In the dry tube of an underwater gripper, bore 50 mm, this part joins a gear motor to the head in front of it. The head's rear face has four M3 threads on a 21.5 mm radius and a ball bearing, 32 mm across, set flush in its middle. When the gripper closes, the bearing's outer ring pushes backward with 1,700 N, and this part must hold it. A spinning hub, 17 mm across, reaches 24 mm behind that face and has an M4 set screw 17 mm behind it. The motor is 36 mm across, with a 22 × 2.5 mm boss, four M3 threads on a 28 mm circle and a 20 mm shaft that should enter the hub by at least 12 mm. Ten are made a year.

The mount is a spacer, a motor flange and a bearing cover in one, so it is turned, with its faces square to the bore. 6061-T6 is enough in a dry tube and needs no coating.

A length of 30 mm puts 14 mm of shaft in the hub. The 20 mm bore clears the hub by 1.5 mm all round, and a 22.1 mm recess centres the motor.

The front face covers the bearing's outer ring. Its 49 mm flange, 5 mm thick, passes the tube and takes four M3 screws with 425 N each. Their lever beyond the 36 mm body is only 3.5 mm, which bends the flange with about 13 MPa.

The motor's screws go in from the front, with their heads sunk 2.5 mm below the face so that the bearing lies flat. A 6 mm hole in the side lets a key reach the set screw.

CAD program (FreeCAD, mm):

```python
"""Motor mount. z runs forward from the motor's face, so the head's rear face is at z = 30.
The constants that end in _Z count from the head's front face instead; THRUST_Z is its rear face."""

from math import cos, radians, sin
import FreeCAD as App
import Part
from FreeCAD import Vector

GRIP_TUBE_Z = -68
GRIP_SPIGOT = 26
THRUST_Z = GRIP_TUBE_Z - GRIP_SPIGOT
MOUNT_L, MOUNT_FLANGE, MOUNT_SCREW_R, MOUNT_WELL, SET_SCREW_Z = 30, (49, 5), 21.5, 5.5, -111
GEAR_MOTOR_D = 36
MOTOR_BOSS = (22, 2.5)
MOTOR_PCD = 28
CLEAR = {3: 3.4, 4: 4.5, 5: 5.5, 6: 6.6, 8: 9}  # ISO 273


def polar(r, angle):
    return r * cos(radians(angle)), r * sin(radians(angle))


def profile(*points):
    """Half the section of a turned piece, through (diameter, z)."""
    corners = [Vector(d / 2, 0, z) for d, z in points]
    return Part.Face(Part.makePolygon(corners + corners[:1]))


def bolt_circle(r, z, count, start=0):
    return [Vector(*polar(r, start + k * 360 / count), z) for k in range(count)]


flange, thick = MOUNT_FLANGE
down = Vector(0, 0, -1)
mount = profile((MOTOR_BOSS[0] + 1, 0), (GEAR_MOTOR_D, 0), (GEAR_MOTOR_D, MOUNT_L - thick), (flange, MOUNT_L - thick), (flange, MOUNT_L), (20, MOUNT_L),
                (20, 3), (MOTOR_BOSS[0] + 0.1, 3), (MOTOR_BOSS[0] + 0.1, 0.5)).revolve(Vector(0, 0, 0), Vector(0, 0, 1), 360)

holes = []
for p in bolt_circle(MOTOR_PCD / 2, MOUNT_L, 4, 45):
    holes.append(Part.makeCylinder(CLEAR[3] / 2, MOUNT_L + 1, p, down))
    holes.append(Part.makeCylinder(6 / 2, MOUNT_WELL, p, down))
for p in bolt_circle(MOUNT_SCREW_R, MOUNT_L, 4):
    holes.append(Part.makeCylinder(CLEAR[3] / 2, MOUNT_L + 1, p, down))
holes.append(Part.makeCylinder(6 / 2, 12, Vector(GEAR_MOTOR_D / 2, 0, SET_SCREW_Z - THRUST_Z + MOUNT_L), Vector(-1, 0, 0)))  # the set screw's way in

for hole in holes:
    mount = mount.cut(hole)

result = mount
Part.show(result)
```
